- Floor of a benchtop vacuum coater: it carries the power parts and joins the cover, with some 11 kg on it, to four feet. 200 a year.
- Datum: centre of the underside; x forward, mm.
- Feet, M5 from below: (±105, ±150).
- Step-up transformer, 2.7 kg, M4: (-88 ±40, 95 ±40).
- Variable transformer with its bracket, 1.8 kg, M4: (110, -24), (110, 40).
- Control transformer, M4: (-5, -26), (-5, 36).
- Control board, M3: (35 ±50, 115 ±35).
- Rectifier board, M3 from below: (-85 ±45, 5 ±30).
- Ballast resistor, M4 from below: (-126, -52), (-14, -52). It sheds up to 12.5 W and needs air.
- Terminal strip, M2.5: (5, -118), (5, -102).
- Protective earth, M4 weld studs on the upper face: (-105, -105) for the mains cord; (-125, -80), (-127, -130) and (128, 164) for the bonds to the other metal parts.
- Cover, 357 wide inside: M4 through both sides at x ±138.5, 7 up.
- Room: x from -147 to 145.5; 14.5 high under the front sill.
- Dry indoor air.

The floor needs many holes in exact places and stiffness under two transformers. Laser-cut and folded 1.5 mm DC01 gives both without a tool. All four edges turn up 14 mm, which fits under the sill.

At 356.2 mm the tray leaves 0.4 mm a side inside the cover for scatter of the bends and paint. The end flanges are 330 mm wide, and 2 mm relief slots separate their bends from those of the sides.

The sheet is too thin to tap. The feet, the cover and the parts screwed from above therefore get holes for pressed-in nuts or standoffs: 6.4 mm for M5, 5.4 for M4 and 4.2 for the small ones. The rectifier board and ballast, screwed from below, get plain clearance holes. The four earth studs need no holes, so the program doesn't show them: they are welded to the bare sheet before painting, and their threads are masked.

The cover's holes start 4.3 mm above the underside, close to a bend that ends at 3 mm, so they are drilled after folding. Five slots of 60 × 3 mm under the ballast let cool air rise past it.

CAD program (CadQuery, mm):

```python
"""Tray."""

import cadquery as cq

WIDTH = 360
FOOT_H = 12
SHEET, BEND_R = 1.5, 1.5  # steel sheet and its inside radius
FOLD = SHEET + BEND_R
SLOT_L, SLOT_W, SLOT_PITCH = 60, 3, (72, 9)  # air slots
TRAY_PLAY, SETTING_PLAY = 0.4, 0.5  # room for the bends' scatter and the powder; added to screw holes that line a piece up
TRAY_L, TRAY_W, TRAY_H, TRAY_END_W = 290, WIDTH - 2 * (SHEET + TRAY_PLAY), 14, 330
SIDE_SCREW_X, SIDE_SCREW_Z = 138.5, 19
CURRENT_METER_AT = (8, 138)
KNOB_AT = (CURRENT_METER_AT[0], 75)
FOOT_PITCH = (210, 300)
TRANSFORMER_AT = (-88, 95)
CORE_FOOT_PITCH = (80, 80)
VARIAC_X = 92
STAND_SCREW_AT = 18
STAND_SCREW_PITCH = 64
CONTROL_AT = (35, 115)
CONTROL_HOLES = (100, 70)
RECTIFIER_AT = (-85, 5)
RECTIFIER_HOLES = (90, 60)
BALLAST_AT = (-70, -52)
BALLAST_HOLES = 112
SUPPLY_AT = (-5, 5)
SUPPLY_HOLES = 62
STRIP_AT = (5, -110)
STRIP_PITCH = 8
CLEAR = {2.5: 2.9, 3: 3.4, 4: 4.5, 5: 5.5}
CLINCH = {2.5: (4.2, 6.3, 1.5), 3: (4.2, 6.3, 1.5), 4: (5.4, 7.9, 2), 5: (6.4, 8.7, 2)}  # hole, body, height
RELIEF = 2


def folded(plane, half, height):
    """The section of a sheet with both sides folded up, its outside running anticlockwise."""
    return (
        cq.Workplane(plane)
        .moveTo(-half, height)
        .lineTo(-half, FOLD)
        .tangentArcPoint((FOLD, -FOLD))
        .lineTo(half - FOLD, 0)
        .tangentArcPoint((FOLD, FOLD))
        .lineTo(half, height)
        .lineTo(half - SHEET, height)
        .lineTo(half - SHEET, FOLD)
        .tangentArcPoint((-BEND_R, -BEND_R))
        .lineTo(-half + FOLD, SHEET)
        .tangentArcPoint((-BEND_R, BEND_R))
        .lineTo(-half + SHEET, height)
        .close()
    )


def grid(at, pitch):
    return [(at[0] + i * pitch[0] / 2, at[1] + j * pitch[1] / 2) for i in (-1, 1) for j in (-1, 1)]


FOOT_HOLES = grid((0, 0), FOOT_PITCH)
TRAY_HOLES = [*grid(TRANSFORMER_AT, CORE_FOOT_PITCH),
              *[(VARIAC_X + STAND_SCREW_AT, KNOB_AT[0] + s * STAND_SCREW_PITCH / 2) for s in (-1, 1)],
              *[(SUPPLY_AT[0], SUPPLY_AT[1] + s * SUPPLY_HOLES / 2) for s in (-1, 1)]]
PILLAR_HOLES = [(BALLAST_AT[0] + s * BALLAST_HOLES / 2, BALLAST_AT[1]) for s in (-1, 1)]
STRIP_HOLES = [(STRIP_AT[0], STRIP_AT[1] + s * STRIP_PITCH) for s in (-1, 1)]

end, side = TRAY_L / 2, TRAY_W / 2

tray = folded("YZ", side, TRAY_H).extrude(end, both=True)
tray = tray.cut(
    cq.Workplane("XY").pushPoints([(-end, 0), (end, 0)]).rect(2 * FOLD, TRAY_END_W).extrude(SHEET)
)
tray = tray.union(folded("XZ", end, TRAY_H).extrude(TRAY_END_W / 2, both=True))

tray = tray.cut(
    cq.Workplane("XY")
    .rarray(TRAY_L, TRAY_END_W + RELIEF, 2, 2)
    .slot2D(2 * (FOLD + RELIEF), RELIEF)
    .extrude(SHEET)
)
for diameter, holes in (
    (CLINCH[5][0], FOOT_HOLES),
    (CLINCH[4][0], TRAY_HOLES),
    (CLINCH[3][0], grid(CONTROL_AT, CONTROL_HOLES)),
    (CLINCH[2.5][0], STRIP_HOLES),
    (CLEAR[3], grid(RECTIFIER_AT, RECTIFIER_HOLES)),
    (CLEAR[4] + SETTING_PLAY, PILLAR_HOLES),
):
    tray = tray.cut(cq.Workplane("XY").pushPoints(holes).circle(diameter / 2).extrude(SHEET))
tray = tray.cut(
    cq.Workplane("XY")
    .center(*BALLAST_AT)
    .rarray(*SLOT_PITCH, 1, 5)
    .slot2D(SLOT_L, SLOT_W)
    .extrude(SHEET)
)

tray = tray.cut(
    cq.Workplane("XZ")
    .pushPoints([(s * SIDE_SCREW_X, SIDE_SCREW_Z - FOOT_H) for s in (-1, 1)])
    .circle(CLINCH[4][0] / 2)
    .extrude(side, both=True)
)

result = tray
```
